Design the upper roof plate for the cabin of an underground drill rig. It keeps dripping water and small stones off the ceiling below.

- It rests on a hoop of 60 mm round tube, which lies flat on the ceiling. The hoop's centre line is a rectangle of 880 × 2,040 mm with corners of 180 mm radius.
- Nothing else supports it between the tubes.
- A fitter with tools, 150 kg in all, may stand in the middle.
- The rig's height is limited: the plate may add 20 mm at most above the hoop.
- No rating for large rock falls is asked of this part by itself.
- 40 a year.

A flat plate adds the least height and needs no tools, so the roof is 10 mm S355, laser-cut.

Its outline follows the hoop's centre line, 6 mm outside it: 892 × 2,052 mm, with corners of 186 mm. The plate touches the round tube along the top of its curve. Stopping 6 mm past that line leaves an open corner between plate and tube for an outside weld, while the tube still stands 24 mm proud and takes the knocks.

For the fitter I count a strip as wide as the 880 mm span: 1.5 kN × 880 / 4 over a section modulus of 14.7 cm³ gives 22 MPa. A thinner sheet would carry him too; the rest is reserve against dents from stones. The price is about 140 kg. It would need a drop test before anyone claimed more.

CAD program (CadQuery, mm):

```python
"""Cab roof."""

import cadquery as cq

ROOF_T = 10
ROOF_X = (-1400, -520)
ROOF_Y = 1020
ROOF_R = 180

margin = 6

result = (
    cq.Workplane("XY")
    .center(sum(ROOF_X) / 2, 0)
    .rect(ROOF_X[1] - ROOF_X[0] + 2 * margin, 2 * (ROOF_Y + margin))
    .extrude(ROOF_T)
    .edges("|Z")
    .fillet(ROOF_R + margin)
)
```
